Cups stand on this piece while they are filled, and spilt drink must fall through it into the drip tray that holds it. Heights are from the tray's underside.

At its rim, height 25, the tray is 116 mm deep inside, 359 mm wide at the front and 397 mm at the back. Its walls slope in by 9° going down. Eight ledges with their tops at height 19 reach 8.4 mm in from the front and back walls, 46 and 160 mm each side of centre. The tap outlets are at height 209, and 160 mm cups must pass under them with room to spare.

Allow 20 N for the cups. The piece gets juice and daily washing by hand, and must lift out without tools. Production is 3,000 a year.

The piece lies loose on the tray's ledges, so it lifts straight out. ABS, injection moulded, takes juice and washing and gives all the slots in one shot.

The outline follows the tray with 2.5 mm of play at the rim. A skirt about 2.2 mm thick runs round the edge down to height 19 and stands on the eight ledges. The top is at height 28, which leaves 181 mm under the outlets.

The plate is 3 mm thick, with eleven rows of 4 mm slots at 10 mm pitch, so cups stand on bars 6 mm wide. Three ribs underneath divide the rows into four fields, and the longest bar spans 88 mm. A cup with a 50 mm foot rests on about five bars. Shared among them, 20 N bends each to less than 10 MPa, which is low for ABS. All slots and ribs lie in the line of draw, so the mould needs no slides.

CAD program (FreeCAD, mm):

```python
"""Cup rest."""

import math

import FreeCAD as App
import Part
from FreeCAD import Vector

DRAFT, FINE_DRAFT = 1, 0.6
TRAY_H = 25
TRAY_FRONT, TRAY_BACK, TRAY_HALF_FRONT, TRAY_HALF_BACK = -216, -95.1, 182, 201
LEDGE_H, REST_RIBS, REST_SLOTS, REST_PITCH, REST_HALF = 19, (-92, 0, 92), 11, 10, 172


def both(x, y):
    return [(-x, y), (x, y)]


def rib(length, width, root, tip, draft=FINE_DRAFT):
    """A block that narrows from its root's height to its tip's."""
    half_root = length / 2
    half_tip = half_root - abs(tip - root) * math.tan(math.radians(draft))
    section = [(-half_root, root), (half_root, root), (half_tip, tip), (-half_tip, tip)]
    points = [Vector(x, -width / 2, z) for x, z in section]
    return Part.Face(Part.makePolygon(points + points[:1])).extrude(Vector(0, width, 0))


def tray_plan(inset, z, shrink=0, radius=2):
    """The tray's rounded outline at height z, drawn in by shrink all round."""
    front = both(TRAY_HALF_FRONT - inset, TRAY_FRONT + inset)
    back = both(TRAY_HALF_BACK - inset, TRAY_BACK - inset)[::-1]
    corners = [Vector(x, y, z) for x, y in front + back]
    up = Vector(0, 0, 1)
    arcs = []
    for i, corner in enumerate(corners):
        n1 = (corner - corners[i - 1]).cross(up).normalize()
        n2 = (corners[(i + 1) % len(corners)] - corner).cross(up).normalize()
        mid = (n1 + n2).normalize()
        centre = corner - mid * (radius / mid.dot(n1))
        arcs.append([centre + n * (radius - shrink) for n in (n1, mid, n2)])
    edges = []
    for i, arc in enumerate(arcs):
        edges.append(Part.Arc(*arc).toShape())
        edges.append(Part.LineSegment(arc[2], arcs[(i + 1) % len(arcs)][0]).toShape())
    return Part.Wire(edges)


def tray_block(inset, root, tip):
    """A tray-shaped block that narrows from its root's height to its tip's."""
    shrink = abs(tip - root) * math.tan(math.radians(DRAFT))
    return Part.makeLoft([tray_plan(inset, root), tray_plan(inset, tip, shrink)], True, True)


middle = (TRAY_FRONT + TRAY_BACK) / 2

rest = Part.Face(tray_plan(5, TRAY_H)).extrude(Vector(0, 0, 3))
rest = rest.fuse(tray_block(5, TRAY_H, LEDGE_H))

hollow = tray_block(7.2, LEDGE_H, TRAY_H)
for x in REST_RIBS:
    hollow = hollow.cut(rib(2.2, 130, TRAY_H, LEDGE_H).translated(Vector(x, middle, 0)))
rest = rest.cut(hollow)

stops = [-REST_HALF, *REST_RIBS, REST_HALF]
slots = []
for left, right in zip(stops, stops[1:]):
    for i in range(REST_SLOTS):
        y = middle + (i - (REST_SLOTS - 1) / 2) * REST_PITCH
        slots.append(Part.makeBox(right - left - 4, 4, 3, Vector(left + 2, y - 2, TRAY_H)))
rest = rest.cut(slots)

result = rest.removeSplitter()
Part.show(result)
```
